Couples four lasers and four detectors on a circuit board to a fibre ferrule lying parallel to the board. Datum: the block's front face (x 0), centre y 0, board z 0, mm.

- Lasers and detectors: tops at z 0.15, x 1.7, y ±0.625, 0.875, 1.125 and 1.375; 850 nm, facing away from the board.
- Their chips: up to 0.2 high, x 1.5 to 5, y ±2.1, with wires.
- Fibres: 50 µm cores, ends at x 0, z 1.75, same y.
- Ferrule: 6.4 x 2.5, on the front face, with 0.7 holes at y ±2.3, z 1.75. A spring clip 6.6 wide presses it on from behind the block and must not lift off.
- Room: 4.5 above the board, y ±3.8, x up to 8.
- Aligned with the lasers lit, then fixed to the board. Up to 90 °C.
- 200,000 a year.

Light has to turn through 90 degrees and be focused twice, and one moulded piece keeps those surfaces true to each other. PPSU passes 850 nm and stands the heat.

- A 45 degree face above the lasers turns the beams. At an index of 1.64 total reflection starts at 38 degrees, so the face needs no coating, only clean air behind it.
- Lenslets of focus 0.3 over the chips and 0.5 before the fibres image each 50 µm core on a spot of 30 µm.
- The fibre lenslets sit in a recess about 0.52 deep, so the ferrule can seat on the front face.
- Posts 0.7 across and 1.6 long enter the ferrule's holes.
- A pocket 5 x 5.6 covers the chips. The walls round it, 0.8 thick, give the glue its footing.
- A barb 0.3 deep on the back keeps the clip down.

The lenslets are shaped for an index of 1.64, so the grade's real value must be measured before the tool is cut.

CAD program (FreeCAD, mm):

```python
"""Lens block."""

from math import sqrt
import FreeCAD as App
import Part
from FreeCAD import Vector

HEIGHT = 8.5
CARD = 1.0
CARD_BACK = HEIGHT - 2.25
CARD_FACE = CARD_BACK - CARD
FIT = 0.1
AXIS = 3.5
PIN = 0.7
PIN_Y = 2.3
FIBRE_PITCH = 0.25
RIBBON_SLOT = 3.3
LENS_LENGTH = 6.6
LENS_HALF = 3.6
LENS_HEIGHT = 3.5
LENS_WALL = 0.8
POST = 1.6
BARB = 0.3
BARB_Z = 2.55
BEAM_Z, BEAM_X, ARRAY_Y, MIRROR_HALF, MIRROR = CARD_FACE - AXIS, 1.7, 4 * FIBRE_PITCH, 1.9, 0.4
INDEX, LENSLET, FIBRE_FOCUS, DIE_FOCUS = 1.64, 0.12, 0.5, 0.3  # each lane images its 50 um core on a spot of 30 um
ARRAY = (0.3, 1, 0.15)
CLIP_WIDTH = 6.6

SIDES = (-1, 1)


def sag(focus, r=LENSLET):
    """Depth at r of the hyperbolic face that makes the light from its focus parallel."""
    radius = focus * (INDEX - 1)
    return r * r / (radius + sqrt(radius * radius + (INDEX * INDEX - 1) * r * r))


def lenslet(focus):
    """Its focus lies at the origin, and it stands on a face at z = focus + sag."""
    points = [Vector(LENSLET * k / 8, 0, focus + sag(focus, LENSLET * k / 8)) for k in range(9)]
    curve = Part.BSplineCurve()
    curve.interpolate(points)
    rim = Vector(LENSLET, 0, focus + LENSLET)
    centre = Vector(0, 0, focus + LENSLET)
    wire = Part.Wire([
        curve.toShape(),
        Part.LineSegment(points[-1], rim).toShape(),
        Part.LineSegment(rim, centre).toShape(),
        Part.LineSegment(centre, points[0]).toShape(),
    ])
    return Part.Face(wire).revolve(Vector(0, 0, 0), Vector(0, 0, 1), 360)


def prism(points, direction):
    """Closed polygon extruded along direction."""
    return Part.Face(Part.makePolygon(points + points[:1])).extrude(direction)


def across(profile, half):
    """Profile of (x, z) points extruded from y = -half to y = half."""
    return prism([Vector(x, -half, z) for x, z in profile], Vector(0, 2 * half, 0))


lens = prism(
    [
        Vector(0, -LENS_HALF, 0),
        Vector(0, LENS_HALF, 0),
        Vector(0, LENS_HALF - 0.1, LENS_HEIGHT),
        Vector(0, 0.1 - LENS_HALF, LENS_HEIGHT),
    ],
    Vector(LENS_LENGTH, 0, 0),
)
top_edges = [e for e in lens.Edges if e.BoundBox.ZMin > LENS_HEIGHT - 0.01 and e.BoundBox.XLength > 1]
lens = lens.makeFillet(0.3, top_edges)

# the clip snaps over this barb
barb = across(
    [
        (LENS_LENGTH, BARB_Z - BARB / 2),
        (LENS_LENGTH + BARB, BARB_Z),
        (LENS_LENGTH + BARB, BARB_Z + BARB / 2),
        (LENS_LENGTH, LENS_HEIGHT),
    ],
    CLIP_WIDTH / 2 - FIT,
)
lens = lens.fuse(barb)

# pocket over the chips
pocket = Part.makeBox(
    LENS_LENGTH - 2 * LENS_WALL,
    2 * (LENS_HALF - LENS_WALL),
    ARRAY[2] + DIE_FOCUS + sag(DIE_FOCUS),
    Vector(LENS_WALL, LENS_WALL - LENS_HALF, 0),
)
pocket = pocket.makeFillet(0.2, [e for e in pocket.Edges if e.BoundBox.ZLength > 0.1])
lens = lens.cut(pocket)

# the 45 degree face turns the light into the fibres
front, rear = BEAM_X - MIRROR, BEAM_X + MIRROR
mirror = across(
    [
        (front - 0.1, LENS_HEIGHT),
        (front, BEAM_Z + MIRROR),
        (rear, BEAM_Z - MIRROR),
        (rear + 1, BEAM_Z - MIRROR),
        (rear + 1.1, LENS_HEIGHT),
    ],
    MIRROR_HALF,
)
lens = lens.cut(mirror)

# the fibres end in the front face's plane
slot = Part.makeBox(
    FIBRE_FOCUS + sag(FIBRE_FOCUS), RIBBON_SLOT, 1, Vector(0, -RIBBON_SLOT / 2, BEAM_Z - 0.5)
)
slot = slot.makeFillet(0.2, [e for e in slot.Edges if e.BoundBox.XLength > 0.1])
lens = lens.cut(slot)

lanes = [s * ARRAY_Y + (k - 1.5) * FIBRE_PITCH for s in SIDES for k in range(4)]
fibre_lenslet = lenslet(FIBRE_FOCUS).rotated(Vector(0, 0, 0), Vector(0, 1, 0), 90)
die_lenslet = lenslet(DIE_FOCUS)
for y in lanes:
    lens = lens.fuse(fibre_lenslet.translated(Vector(0, y, BEAM_Z)))
    lens = lens.fuse(die_lenslet.translated(Vector(BEAM_X, y, ARRAY[2])))

# posts for the ferrule's pin holes
for s in SIDES:
    post = Part.makeCylinder(PIN / 2, POST, Vector(0, s * PIN_Y, BEAM_Z), Vector(-1, 0, 0))
    post = post.makeChamfer(0.1, [e for e in post.Edges if e.CenterOfMass.x < 0.01 - POST])
    lens = lens.fuse(post)

result = lens.removeSplitter()
Part.show(result)
```
